- A locking bolt slides in the end of a steel tube; this part guides it there. 160 a year.
- Datum: the tube's mouth and axis. Inside, the tube is 70 mm square with 5 mm corners, to mill tolerance, with a weld seam at mid-height of one side wall.
- Bolt: 60 mm square, edges chamfered 10, stainless. Its tail lies 155 mm inside the mouth when thrown, and it draws back 92 mm.
- Load: 1.8 kN upward on the bolt, 46 mm outside the mouth, when thrown.
- Through the seam's wall a drive arm works in a band 28 mm high about the axis, from 115 mm inwards. A stop screw's head, 16 mm across, comes to 68 mm from the mouth.
- That wall is on the left in half of the places, on the right in the others.
- The opposite wall, 5 mm thick like the rest, has two 6.5 mm holes for M5 screws that hold the part, 13 mm inside the mouth and 25 mm above and below the axis.
- Must come out through the mouth. Dust, grease, -20 to 60 °C.

A raised blade tips the bolt, so it presses on the roof near the mouth and on the floor further in. I give the sleeve a 45 mm pad on top at the mouth and a 95 mm pad below at the inner end, and relieve it by 1 mm opposite each. That alone does not make it fit every rolled tube. The tube is 80 ± 0.8 mm outside with walls of 5 ± 0.5 mm, so its inside may be anything from 68.2 to 71.8 mm. A single size for the nominal 70 mm, 69 mm wide and 69.8 mm high over the two pads, would be 0.8 mm too wide and 1.6 mm too high for the tightest tube, and 2 mm loose in height in the widest. So each lot of tube is gauged inside, clear of the seam, before its sleeves are milled. The lot's smallest width and height go into the program, which stands at 70 mm for both until then. It makes the sleeve 0.2 mm lower than that over the pads and 1 mm narrower; the screws draw it against one wall, so the width can spare this. For the tightest tube the sleeve is 68 mm high, which still leaves 3.7 mm of acetal between pad and bore. A spare is milled to the sizes of its own tube. The tube itself then needs no machining.

Acetal slides well on stainless steel, and 160 a year are milled from plate without tooling. The sleeve is 188 mm long, with a bore of 60.6 mm that gives the bolt 0.6 mm of play.

Both sides have the same slot, 32 mm high from 63 mm inwards, and the same shallow relief for the seam. One part thus serves left and right. A 3 mm lip stops it against the tube's end. Holes for threaded inserts sit 25 mm above and below the axis, where the bore's round corners leave more wall.

The model, in FreeCAD:

```python
"""Bolt guide. A sleeve in the beam, which is the steel tube: from its mouth, at x = 0, inwards along -X, with Z up; slots in both sides pass the drive arm and the stop screw.
It bears on the beam's roof at the mouth and on its floor further in, as a loaded bolt presses it, and is relieved opposite each. Height and width follow the inside of each lot of tube, as gauged."""

import FreeCAD as App
import Part
from FreeCAD import Vector

BEAM_INSIDE_W, BEAM_INSIDE_H = 70, 70  # nominal: before milling, enter the smallest width and height gauged in the lot of tube
WINDOW_R = 6.5
BOLT = 60
GUIDE_L, GUIDE_MOUTH_L, GUIDE_SLOT_W, GUIDE_PLAY, GUIDE_R = 188, 63, 32, 0.6, 11
GUIDE_FIT, GUIDE_CHAMFER, GUIDE_LEAD_IN, SEAM_RELIEF = 1, 5, 1, (12, 1.5)  # the beam's own seam lies on the side where the drive arm enters
ROOF_PAD_L, FLOOR_PAD_L, GUIDE_PAD_PLAY = 45, 95, 0.2  # the guide's two bearing faces, at its mouth and at its inner end
LIP_T, LIP_W, LIP_FOOT, LIP_HEAD = 3, 50, -39, -32  # stops the guide on the beam's end
GUIDE_SCREW_X = 13
GUIDE_SCREW_Z = 25
INSERT_D = 6
INSERT_HEAD_T = 1
INSERT_SEAT_D = 8.2
GUIDE_W, GUIDE_H = BEAM_INSIDE_W - GUIDE_FIT, BEAM_INSIDE_H - GUIDE_PAD_PLAY
X, Y = Vector(1, 0, 0), Vector(0, 1, 0)


def edges_along(box, axis):
    return [e for e in box.Edges if abs(e.tangentAt(e.FirstParameter).dot(axis)) > 0.999]


def guide_bore():
    size = BOLT + GUIDE_PLAY
    bore = Part.makeBox(GUIDE_L, size, size, Vector(-GUIDE_L, -size / 2, -size / 2))
    return bore.makeFillet(GUIDE_R, edges_along(bore, X))


def guide_slot():
    length = GUIDE_L - GUIDE_MOUTH_L + 2 * WINDOW_R
    slot = Part.makeBox(length, 2 * GUIDE_W, GUIDE_SLOT_W, Vector(-GUIDE_MOUTH_L - length, -GUIDE_W, -GUIDE_SLOT_W / 2))
    return slot.makeFillet(WINDOW_R, edges_along(slot, Y))


top, ramp, step = GUIDE_H / 2, -ROOF_PAD_L, FLOOR_PAD_L - GUIDE_L
guide = Part.makeBox(GUIDE_L, GUIDE_W, GUIDE_H, Vector(-GUIDE_L, -GUIDE_W / 2, -top))
guide = guide.makeChamfer(GUIDE_CHAMFER, edges_along(guide, X))

points = [(-GUIDE_L, top - GUIDE_FIT), (ramp - GUIDE_FIT, top - GUIDE_FIT), (ramp, top), (-GUIDE_L, top), (-GUIDE_L, top - GUIDE_FIT)]
profile = Part.makePolygon([Vector(x, -GUIDE_W, z) for x, z in points])
roof_relief = Part.Face(profile).extrude(Vector(0, 2 * GUIDE_W, 0))
floor_relief = Part.makeBox(-step, 2 * GUIDE_W, GUIDE_FIT, Vector(step, -GUIDE_W, -top))
guide = guide.cut(roof_relief).cut(floor_relief).cut(guide_bore()).removeSplitter()

ends = sorted(guide.Faces, key=lambda f: f.CenterOfMass.x)
mouth_outline = ends[-1].OuterWire.Edges
bore_rim = [e for e in ends[-1].Edges if not any(e.isSame(o) for o in mouth_outline)]
guide = guide.makeChamfer(GUIDE_LEAD_IN, ends[0].OuterWire.Edges + bore_rim)

guide = guide.cut(guide_slot())
for s in (-1, 1):
    guide = guide.cut(Part.makeBox(2 * GUIDE_L, 2 * SEAM_RELIEF[1], SEAM_RELIEF[0],
                                   Vector(-GUIDE_L, s * GUIDE_W / 2 - SEAM_RELIEF[1], -SEAM_RELIEF[0] / 2)))
guide = guide.fuse(Part.makeBox(LIP_T, LIP_W, LIP_HEAD - LIP_FOOT, Vector(0, -LIP_W / 2, LIP_FOOT)))

for s in (-1, 1):
    # through both sides, so that one guide serves left and right
    guide = guide.cut(Part.makeCylinder(INSERT_D / 2, 2 * GUIDE_W, Vector(-GUIDE_SCREW_X, -GUIDE_W, s * GUIDE_SCREW_Z), Y))
    for side in (-1, 1):
        guide = guide.cut(Part.makeCylinder(INSERT_SEAT_D / 2, INSERT_HEAD_T,
                                            Vector(-GUIDE_SCREW_X, side * GUIDE_W / 2, s * GUIDE_SCREW_Z), Vector(0, -side, 0)))

result = guide.removeSplitter()
Part.show(result)
```
